This is one side wall of a box-shaped carriage that hangs from its roof on a beam. The wall carries the floor, with the spray equipment below it.

Datum: the floor's top face, the carriage's middle across the wall, and the wall's outer face. Roof and floor are 10 mm plates, 274 mm apart and 246 mm wide. Their countersunk M4 x 20 screws sit 5 mm in from the outer face, at -95, 0 and 95 mm.

Two things pass through. An M12 x 1.5 cable gland sits 235 mm up, at +85 mm, with a 15 mm hexagon outside. A brake knob's 6 mm stem, 63 mm up at +18 mm, is pulled straight out by 3 mm and also shifts 3 mm in or 4 mm out along its axis.

About 100 N hangs from this wall. Every gram moves with the carriage and bends the beam, so keep it light. Outdoors; 30 a year.

A load of 100 N would let the wall be thin, but the M4 screws enter its edges and need metal round them. So I start from 10 mm plate, 274 by 246 mm, and take weight out where no screw goes.

Four pockets, 90 by 92 mm and 6 mm deep, are milled in the inner face. They leave a 4 mm skin with a cross of 10 mm ribs and a full-thickness border. The outside stays smooth, so water has nowhere to stand. The pockets save 4 x 90 x 92 x 6 mm³, about 0.5 kg.

Three M4 threads, 12 mm deep, go into each of the upper and lower edges. The gland's hole lies above the pockets, where its thread has the full 10 mm. The knob's hole is 10 mm for a 6 mm stem, so the stem never rubs. The plate is milled square, because its ends set roof and floor parallel, and anodised.

The part in build123d (millimetres):

```python
"""Right side."""

from build123d import *

PITCH = {3: 0.5, 4: 0.7, 5: 0.8, 6: 1, 8: 1.25, 10: 1.5}
CORE = {3: 2.5, 4: 3.3, 5: 4.2, 6: 5, 8: 6.8, 10: 8.5}
BOX_D = 246
BOX_Z = 355
BOX_TOP = 649
PLATE_T = 10
FLOOR_TOP, ROOF_UNDER = BOX_Z + PLATE_T, BOX_TOP - PLATE_T
SIDE_SCREW_Y = (-95, 0, 95)
WINDOW_R = 8
SIDE_POCKETS, SIDE_POCKET_DEEP = [(x, y, 90, 92) for x in (70, 170) for y in (-51, 51)], 6
CRAWL_AXIS = 80
RELEASE_Y = 18
RELEASE_HOLE = 10
MOTOR_PLATE_Z = 508
SIDE_GLAND = (85, 600)
DOWN = (Align.CENTER, Align.CENTER, Align.MAX)
X = Vector(1, 0, 0)
Z = Vector(0, 0, 1)


def block(x, y, z, mode=Mode.ADD):
    """A box between two values on each axis."""
    with Locations((sum(x) / 2, sum(y) / 2, sum(z) / 2)):
        Box(abs(x[1] - x[0]), abs(y[1] - y[0]), abs(z[1] - z[0]), mode=mode)


def drill(points, out, d, depth):
    """Holes into the face that looks toward out."""
    with Locations(*[Plane(Vector(p), z_dir=out) for p in points]):
        Cylinder(d / 2, depth, align=DOWN, mode=Mode.SUBTRACT)


def tap(points, out, m, depth):
    """Blind metric threads, drilled three pitches deeper."""
    drill(points, out, m, depth)
    drill(points, out, CORE[m], depth + 3 * PITCH[m])


def windows(rows, z, depth):
    with BuildSketch(Plane.XY.offset(z)) as sketch:
        for x, y, width, length in rows:
            with Locations((x, y)):
                RectangleRounded(width, length, WINDOW_R)
    extrude(sketch.sketch, depth, mode=Mode.SUBTRACT)


SIDE_H = ROOF_UNDER - FLOOR_TOP


def side_plate():
    """x is the height above the floor."""
    block((0, SIDE_H), (-BOX_D / 2, BOX_D / 2), (0, PLATE_T))
    tap([(0, y, PLATE_T / 2) for y in SIDE_SCREW_Y], -X, 4, 12)
    tap([(SIDE_H, y, PLATE_T / 2) for y in SIDE_SCREW_Y], X, 4, 12)


with BuildPart() as side:
    side_plate()
    windows(SIDE_POCKETS, PLATE_T - SIDE_POCKET_DEEP, SIDE_POCKET_DEEP)
    drill([(SIDE_GLAND[1] - FLOOR_TOP, SIDE_GLAND[0], PLATE_T)], Z, 12, PLATE_T)  # M12 x 1.5 for the gland
    drill([(MOTOR_PLATE_Z - CRAWL_AXIS - FLOOR_TOP, RELEASE_Y, PLATE_T)], Z, RELEASE_HOLE, PLATE_T)

result = side.part
```
